Please design the plate that ties a palletizing robot's pedestal to the floor. Take the pedestal's axis as the datum. The pedestal is a steel drum, 940 mm outside with a 10 mm wall, that stands on the plate for good. Below is a concrete pad, 1,600 mm square, with sixteen M20 studs bonded in along the sides of a 1,260 mm square, 315 mm apart.

The robot weighs 2.3 t. When it runs into a shoulder buffer, the plate sees about 45 kN m of overturning. The fitters must be able to level the robot on rough concrete before the studs are tightened, with spanners only. Indoors, dusty, wiped down damp. We need 100 a year.

The studs set the size: 1,400 mm square leaves 59 mm of steel outside their 22 mm holes. Five studs on one side hold 45 / 1.26 = 36 kN, about 7 kN each. The nearest stands 160 mm outside the drum, so a 315 mm wide strip of 20 mm plate bends with 7,100 x 160 / 21,000 = 54 MPa. That leaves room for uneven sharing in S235, which also welds well to the drum.

For levelling there are eight M20 threads right through the plate, at 420 and 570 mm from both centrelines, all outside the drum where a spanner reaches. Jack screws in them push on the concrete. They serve for levelling only: tightened to 120 N m, a stud pulls with about 120 / (0.2 x 0.02) = 30 kN, and over an empty gap that bends the same strip with 30,000 x 160 / 21,000 = 229 MPa, past the 225 MPa at which S235 of this thickness yields. So the gap under the plate must be filled with non-shrink grout once the robot is level, and the studs tightened only when that is hard. The 20 mm thickness gives the jack screws a full diameter of thread.

A 640 mm opening in the middle saves weight where the drum needs no floor. Twelve more 22 mm holes are spares for anchors. The outline and the plain holes are laser cut from one sheet; the jack threads are made afterwards, in a jig.

CAD program (CadQuery, mm):

```python
"""Floor plate."""

import cadquery as cq

CLEAR = {3: 3.4, 4: 4.5, 5: 5.5, 6: 6.6, 8: 9, 10: 11, 12: 13.5, 16: 17.5, 20: 22, 24: 26}
FLOOR_W, FLOOR_T = 1400, 20
ANCHOR_PITCH, JACKS_AT = 315, (420, 570)
TOP_BORE = 640


def corners(x, y, at=(0, 0)):
    return [(at[0] + i * x, at[1] + j * y) for i, j in ((1, 1), (-1, 1), (-1, -1), (1, -1))]


ANCHORS = [(i * ANCHOR_PITCH, j * ANCHOR_PITCH) for i in range(-2, 3) for j in range(-2, 3) if 2 in (abs(i), abs(j))]
JACKS = [p for r in JACKS_AT for p in corners(r, r)]
SPARE_HOLES = corners(485, 485) + corners(485, 255) + corners(255, 485)

result = (
    cq.Workplane("XY")
    .box(FLOOR_W, FLOOR_W, FLOOR_T, centered=(True, True, False))
    .edges("|Z")
    .fillet(20)
    .faces(">Z")
    .workplane(origin=(0, 0, FLOOR_T))
    .pushPoints(ANCHORS + SPARE_HOLES)
    .hole(CLEAR[20])
    .pushPoints([(0, 0)])
    .hole(TOP_BORE)
    .pushPoints(JACKS)
    .hole(20)
)
```
